Rain must not get into the drone's frame where a battery drops through the canopy. There are two such openings, so 300 seals a year.

Datum: the aircraft's centre, x across, y toward the opening. The canopy's pocket has the outline (±100, 257), (±122, 304), (±82, 338), with corners rounded to 20, 16 and 10 mm. Its floor is cut out 1 mm inside that line. The edge left there faces down, 3.3 mm above a flat plastic flange that reaches 4 mm outside the line. The canopy is a formed sheet, so allow ±1 mm on that gap.

The battery passes between y = 259 and 327, and nothing may hang into its way. The canopy is taken off now and then for repairs, and it is held down by only four small screws.

The gap of 3.3 mm varies by 1 mm either way, and four small screws must close it. That asks for something soft and thick, so I use sponge rubber, laser-cut flat in one piece. There is then no joint to leak, and no tool to pay for.

It is 5 mm thick. The canopy's edge sinks in by 1.7 mm at the nominal gap, 0.7 mm at the widest and 2.7 mm at the narrowest, so it always touches and never goes solid.

The ring follows the pocket's outline. Outside, it reaches 4 mm beyond, to the flange's edge, which gives all the bonding width there is. Inside, it ends 1 mm within the line, flush with the canopy's cut edge, and stays 1 mm clear of the battery's way at y = 259.

Bonded to the flange, it stays in place when the canopy comes off.

The part in CadQuery (millimetres):

```python
"""Guide seal. Sponge rubber, which the edge of the canopy's pocket sinks into."""

import cadquery as cq

GRIP_QUARTER = [(100, 257, 20), (122, 304, 16), (82, 338, 10)]  # the pocket at each end, which a pack drops through
GRIP_LIP = 1
GUIDE_FLANGE = (4, 2)
GUIDE_SEAL_T = 5


def grip_block(grow):
    """The floor of the tail's pocket, grown all round, as thick as the seal."""
    corners = [*GRIP_QUARTER, *[(-x, y, r) for x, y, r in reversed(GRIP_QUARTER)]]
    block = (
        cq.Workplane("XY")
        .polyline([(x, y) for x, y, _ in corners])
        .close()
        .offset2D(grow, "intersection")
        .extrude(GUIDE_SEAL_T)
    )
    for x, y, radius in corners:
        corner = cq.selectors.NearestToPointSelector((x, y, GUIDE_SEAL_T / 2))
        block = block.edges("|Z").edges(corner).fillet(radius + grow)
    return block


seal = grip_block(GUIDE_FLANGE[0]).cut(grip_block(-GRIP_LIP))

result = seal
```
